Two short cross shafts in a robot's wrist each run in a pair of taper roller bearings. One housing design must serve both places, and in one of them it is also the journal on which the wrist tilts.

Datum: mounting face, z outward, mm.

- It enters a Ø50 bore, 18 deep, and is held by six M5 screws on a 60 circle, each 30 long.
- Bearings are 30202, 15 × 35 × 11.75, set back to back. Their outer ends lie at z = −12 and z = 22, flush with the housing.
- In the journal position a 70 × 90 × 10 ball bearing sits at z = 12 to 22, and a lip seal for a Ø70 shaft at z = 4.5 to 11.5.
- That ball bearing carries up to 4.5 kN radially.
- Grease inside.
- 1,000 a year.

Every surface that matters is round and on one axis, so this is turned from C45. The two bearing seats, the pilot and the seal's track are then ground true to one another, which keeps the cross shaft true to the tilting axis.

The small end is 49.96 mm across and 12 mm long, and centres in the Ø50 bore. The large end is Ø70 and 22 mm long: its outside is both the seal's track and the ball bearing's seat. Each end has a 35 mm seat, 11.75 mm deep. Between them a 10.5 mm land with a 30 mm bore gives both outer rings a shoulder.

The screws run lengthwise through the thick wall. Their 5.5 mm holes leave 2.25 mm to the outside and almost 10 mm to the bearing seats. The 8.5 mm heads still stay inside the 70 mm outside diameter. With 22 mm under the head, 8 mm of each screw is left for its thread.

CAD program (build123d, mm):

```python
"""Cartridge. Here z = 0 lies 50 mm below the mounting face, so the brief's z = 0 is z = 50; z points outward in both."""

import math
from dataclasses import dataclass, replace
from functools import cache
from build123d import *

PLAY = 0.04  # off a pilot's diameter
SEATED = 0.005  # on the radius of a bearing's seat, k5 or N7
LEAD = 0.8  # lead-in chamfer
PITCH = {3: 0.5, 4: 0.7, 5: 0.8, 6: 1, 8: 1.25, 10: 1.5, 12: 1.75, 16: 2, 20: 2.5}
CLEAR = {3: 3.4, 4: 4.5, 5: 5.5, 6: 6.6, 8: 9, 10: 11, 12: 13.5, 16: 17.5, 20: 22}
HEAD = {3: 5.5, 4: 7, 5: 8.5, 6: 10, 8: 13, 10: 16, 12: 18, 16: 24, 20: 30}  # ISO 4762
WASHERS = {10: (10.5, 20, 2), 20: (21, 37, 3)}  # ISO 7089, 300 HV
KEYS = {15: (5, 5, 3), 24: (8, 7, 4), 30: (6, 6, 3), 35: (10, 8, 5), 50: (6, 6, 3.5)}  # DIN 6885: width, height, depth; the keys for 30 and 50 are smaller than the standard gives for those shafts
WAYS = {"+X": Vector(1, 0, 0), "-X": Vector(-1, 0, 0), "+Y": Vector(0, 1, 0),
        "-Y": Vector(0, -1, 0), "+Z": Vector(0, 0, 1), "-Z": Vector(0, 0, -1)}
SKETCH_PLANES = {"X": Plane.YZ, "Y": Plane.XZ, "Z": Plane.XY}
CUT = Mode.SUBTRACT


def point(axis, level, at=(0, 0)):
    """The point at level along an axis; at is (y, z), (x, z) or (x, y)."""
    return SKETCH_PLANES[axis[-1]].from_local_coords(tuple(at)) + WAYS["+" + axis[-1]] * level


def facing(way, level, at=(0, 0), turn=0):
    """The place whose z points along way, and whose x lies at the angle turn in that axis's sketch plane."""
    return Location(Plane(point(way, level, at), x_dir=point(way, 0, polar(1, turn)), z_dir=WAYS[way]))


def up(z):
    return Pos(0, 0, z)


def sign(way):
    return 1 if way[0] == "+" else -1


def polar(r, angle, at=(0, 0)):
    return at[0] + r * math.cos(math.radians(angle)), at[1] + r * math.sin(math.radians(angle))


def ring(r, count, first=0, at=(0, 0)):
    return [polar(r, first + k * 360 / count, at) for k in range(count)]


def oblong(a0, a1, b0, b1, r=0):
    return [(a0, b0, r), (a1, b0, r), (a1, b1, r), (a0, b1, r)]


def outline(corners):
    """A polygon; a corner's third number is its radius."""
    with BuildSketch() as sketch:
        with BuildLine():
            Polyline(*[c[:2] for c in corners], close=True)
        make_face()
        for a, b, r in [c for c in corners if len(c) > 2 and c[2]]:
            fillet(sketch.vertices().sort_by_distance((a, b, 0))[0], r)
    face = sketch.face()
    return face if face.normal_at().Z > 0 else -face


def pad(sketch, axis, start, end, draft=0, edge=0, mode=Mode.ADD):
    """Extrudes a sketch from one level to another, with draft and a radius round its far edge."""
    face = outline(sketch) if isinstance(sketch, list) else sketch
    plane = SKETCH_PLANES[axis]
    with BuildPart() as boss:
        extrude(face, abs(end - start), taper=draft)
        if edge:
            fillet(boss.faces().sort_by(Axis.Z)[-1].edges(), edge)
        if plane.z_dir.dot(WAYS["+" + axis]) * (end - start) < 0:
            mirror(about=Plane.XY, mode=Mode.REPLACE)
    add(Pos(point(axis, start)) * plane.location * boss.part, mode=mode)


def chamfered(profile):
    """The corners of a half section (radius, level); a corner's third number is its chamfer."""
    corners = []
    for before, corner, after in zip([profile[-1], *profile], profile, [*profile[1:], profile[0]]):
        here = Vector(corner[:2])
        ends = [here + (Vector(p[:2]) - here).normalized() * corner[2] for p in (before, after)] if len(corner) > 2 else [here]
        corners += [(round(p.X, 4), round(p.Y, 4)) for p in ends]
    return corners


def spin(profile, axis="Z", at=(0, 0), mode=Mode.ADD, blend=False):
    """Revolves a half section about an axis. Third numbers are chamfers, or radii with blend."""
    face = facing("+" + axis, 0, at) * (Plane.XZ * outline(profile if blend else chamfered(profile)))
    revolve(face, Axis(point(axis, 0, at), WAYS["+" + axis]), mode=mode)


@dataclass
class Holes:
    """Holes sunk from the face at level, which looks along way: drilled, flat (counterbores), reamed or tapped."""
    way: str
    level: float
    points: list
    d: float
    depth: float
    kind: str = "drilled"
    through: bool = False

    @property
    def core_depth(self):
        return self.depth + (0 if self.through else {"tapped": 2 * PITCH.get(self.d, 0), "reamed": 0.5}.get(self.kind, 0))

    def solids(self):
        hole = Solid.make_cylinder(self.d / 2, self.depth, Plane((0, 0, -self.depth)))
        if self.core_depth > self.depth:
            core = self.d - (PITCH[self.d] if self.kind == "tapped" else 0.2)
            hole = hole.fuse(Solid.make_cylinder(round(core + 0.01, 1) / 2, self.core_depth, Plane((0, 0, -self.core_depth))))
        return [facing(self.way, self.level, p) * hole for p in self.points]

    def threads(self):
        return [{"male": False, "d": self.d, "pitch": PITCH[self.d], "from": list(point(self.way, self.level, p)),
                 "to": list(point(self.way, self.level - sign(self.way) * self.depth, p))} for p in self.points]


@dataclass
class Bolts:
    """Socket screws whose heads look along way; they clamp grip onto the face at level, through a washer of that thickness."""
    way: str
    level: float
    points: list
    d: int
    length: int
    grip: float
    washer: float = 0

    @property
    def under_head(self):
        return self.level + sign(self.way) * self.grip

    def tapped(self, through=0):
        depth = through or math.ceil(self.length - self.grip - self.washer + 1.6 * PITCH[self.d])
        return Holes(self.way, self.level, self.points, self.d, depth, "tapped", bool(through))

    def clear(self):
        return Holes(self.way, self.under_head, self.points, CLEAR[self.d], self.grip, through=True)

    def sunk(self, depth):
        d = WASHERS[self.d][1] + 3 if self.washer else HEAD[self.d] + (2 if self.d > 8 else 1)
        return Holes(self.way, self.under_head + sign(self.way) * depth, self.points, d, depth, "flat")

    def places(self):
        return [facing(self.way, self.under_head, p) * up(self.washer) for p in self.points]


def cut(*features):
    if features:
        add([solid for feature in features for solid in feature.solids()], mode=CUT)


@dataclass
class Turned:
    """A piece turned about z: its half section, holes, a keyed bore, and teeth (module, count, from, to)."""
    profile: list
    holes: tuple = ()
    keyed: int = 0
    teeth: tuple = ()

    def part(self):
        levels = [p[1] for p in self.profile]
        with BuildPart() as piece:
            spin(self.profile)
            if self.teeth:
                module, count, start, end = self.teeth
                gap = Solid.extrude(Pos(0, 0, start) * tooth_gap(module, count), (0, 0, end - start))
                add([Rot(0, 0, (k + 0.5) * 360 / count) * gap for k in range(count)], mode=CUT)
            if self.keyed:
                half = KEYS[self.keyed][0] / 2
                pad(oblong(0, keyway_top(self.keyed), -half, half), "Z", min(levels), max(levels), mode=CUT)
            cut(*self.holes)
        return piece.part


BACKLASH = 0.05  # off each ground tooth


def keyway_top(d):
    return d / 2 + KEYS[d][1] - KEYS[d][2] + 0.3


def tooth_gap(module, count):
    """The gap between two involute teeth of 20 degrees, on +x."""
    pitch, base = module * count / 2, module * count / 2 * math.cos(math.radians(20))
    root, tip = pitch - 1.25 * module, pitch + 1.15 * module

    def involute(r):
        pressure = math.acos(min(base / r, 1))
        return math.tan(pressure) - pressure

    def flank(r, side):
        return polar(r, side * math.degrees(math.pi / 2 / count + BACKLASH / 2 / pitch + involute(r) - involute(pitch)))

    start = max(base, pitch - module)
    with BuildSketch() as gap:
        with BuildLine():
            for side in (1, -1):
                ThreePointArc(flank(start, side), flank((start + tip) / 2, side), flank(tip, side))
            Polyline(flank(start, 1), flank(root, 1), flank(root, -1), flank(start, -1))
            Line(flank(tip, 1), flank(tip, -1))
        make_face()
    return gap.face()


MITRE_BACK = 38
BARREL_OUT = 50
SIDE_FLOOR = 72
TRUNNION_BOLTS = Bolts("+Y", BARREL_OUT, ring(30, 6, 30), 5, 30, SIDE_FLOOR - BARREL_OUT)
SMALL_SEAT = 17.5 - SEATED  # bearings 6202 and 30202
TAPER_WIDTH = 11.75
CARTRIDGE = Turned([(SMALL_SEAT, MITRE_BACK, 0.5), (25 - PLAY / 2, MITRE_BACK, LEAD), (25 - PLAY / 2, BARREL_OUT), (35, BARREL_OUT, 0.5), (35, SIDE_FLOOR, LEAD),
                    (SMALL_SEAT, SIDE_FLOOR, 0.5), (SMALL_SEAT, SIDE_FLOOR - TAPER_WIDTH), (15, SIDE_FLOOR - TAPER_WIDTH), (15, MITRE_BACK + TAPER_WIDTH),
                    (SMALL_SEAT, MITRE_BACK + TAPER_WIDTH)], [replace(TRUNNION_BOLTS, way="+Z").clear()])


@cache
def make_cartridge():
    return CARTRIDGE.part()


result = make_cartridge()
```
